Condensate and wash waste leave a benchtop instrument through two of these at its lower front, 2,000 a year in all. Each mounts in an 8.2 mm hole in a 1.5 mm steel sheet with a thin M8 nut, 4 mm high, put on from behind; from the sheet's front face, a 14 mm opening in the outer cover surrounds it, and the cover's surface lies 16 mm ahead. The user pushes a 1/4 inch hose on from the front, a 6 mm hose goes on behind, and the liquid may hold solvents but has no pressure.

Polypropylene stands up to water and the usual dilute solvents, and it turns well from rod. At 2,000 a year that avoids a mould with a thread in it.

The front is a 13.4 mm body, 13.5 mm long, so it stays 2.5 mm behind the cover, where nothing can knock it. Inside, a 7 mm spigot stands in a ring-shaped groove 8.5 mm deep. The 1/4 inch hose stretches over the spigot, and the 2.2 mm groove takes its wall. A square end would be 0.65 mm wider than the hose's 6.35 mm bore, and the user would have nothing to start the hose on. So this end tapers to 6 mm over its last 1.5 mm, which leaves a 1 mm wall round the bore.

Behind the body, a 6.4 mm neck passes the sheet, followed by the M8 thread. The rear spigot is also 6.4 mm. That grips a 6 mm hose and is still thin enough for the nut to slide over it to the thread. Its end tapers to 5.4 mm to start the hose. A 4 mm bore runs straight through, with no step to hold dirt.

The part in build123d (millimetres):

```python
"""Drain outlet. z = 0 lies on the sheet's front face, and z points to the front."""

import math
from functools import cache
from build123d import *

def sketch(corners):
    """A face from its corners (u, v), each with a radius if it is rounded."""
    if sum(a[0] * b[1] - a[1] * b[0] for a, b in zip(corners, corners[1:] + corners[:1])) < 0:
        corners = corners[::-1]
    points, runs = [Vector(c[:2]) for c in corners], []
    for k, corner in enumerate(corners):
        p, r = points[k], corner[2] if len(corner) > 2 else 0
        a, b = (points[k - 1] - p).normalized(), (points[(k + 1) % len(points)] - p).normalized()
        half = math.radians(a.get_angle(b)) / 2
        reach = r / math.tan(half)
        runs.append((p + a * reach, p + (a + b).normalized() * (r / math.sin(half) - r), p + b * reach) if r else (p,))
    with BuildSketch() as face:
        with BuildLine():
            for run, following in zip(runs, runs[1:] + runs[:1]):
                if len(run) == 3:
                    ThreePointArc(*run)
                if (following[0] - run[-1]).length > 1e-5:
                    Line(run[-1], following[0])
        make_face()
    return face.sketch


def turned(profile, mode=Mode.ADD):
    """Revolves corners (r, z) about z."""
    revolve(Plane.XZ * sketch(profile), Axis.Z, mode=mode)


@cache
def make_drain_outlet():
    with BuildPart() as outlet:  # takes a 1/4 inch hose in front and a 6 mm one behind; M8 through the chassis
        turned([(2, 13.5), (3, 13.5), (3.5, 12), (3.5, 5), (5.7, 5), (5.7, 13.5), (6.7, 13.5), (6.7, 0), (3.2, 0), (3.2, -2), (4, -2), (4, -6.5), (3.2, -7.3), (3.2, -15.5), (2.7, -17), (2, -17)])
    return outlet.part


result = make_drain_outlet()
```
